Two side plates of a lifting head, 10 mm thick with inner faces 232 mm apart, must be tied together so that they can't shift lengthwise against each other. With a heavy pane swung fully to one side, a moment of 4.4 kN m tries to do just that, about an axis square to this part. The space is tight. A turning cradle above sweeps a radius of 119 mm, and a link's eye below a radius of 34; the two axes are 205 mm apart in height. Lengthwise, 445 mm are free between an end plate and a gear housing. It works outdoors, and 60 are built a year.

Cradle and eye leave 205 − 119 − 34 = 52 mm between them, so a flat plate has to do the work of a deep beam. Laid across and welded to both sides, it acts as a shear panel. It is 380 mm long, which leaves room at both ends.

Over the 232 mm between the sides, the moment gives 4.4 / 0.232 = 19 kN of shear along the plate. Two 120 mm holes take 0.9 kg out of the plate, which hangs at the far end of a boom. On the line through both holes 380 − 240 = 140 mm remain, and at 5 mm thick the shear there is about 27 MPa. S355 carries that with ease, and thinner sheet would warp more when welded to 10 mm sides.

The part is laser-cut, with no folds or threads. Its 232 mm width also sets the distance between the side plates as they are tacked.

CAD program (OpenSCAD, mm):

```openscad
// Yoke floor.

$fn = 96;

BUSH_GAP = 2;
FORK_T = 12;
FORK_HALF = 102;
FORK_OUT = FORK_HALF + FORK_T;
YOKE_HALF = FORK_OUT + BUSH_GAP;

YOKE_FLOOR_X = [-290, 90];
YOKE_FLOOR_T = 5;

eps = 0.01;

module oblong(x0, y0, x1, y1) {
    translate([x0, y0])
        square([x1 - x0, y1 - y0]);
}

// Round holes, cut through the floor.
module holes(d, centres) {
    for (c = centres)
        translate([c[0], c[1], -eps])
            cylinder(d = d, h = YOKE_FLOOR_T + 2 * eps, $fn = 192);
}

difference() {
    linear_extrude(YOKE_FLOOR_T)
        oblong(YOKE_FLOOR_X[0], -YOKE_HALF, YOKE_FLOOR_X[1], YOKE_HALF);
    holes(120, [[-195, 0], [5, 0]]);
}
```
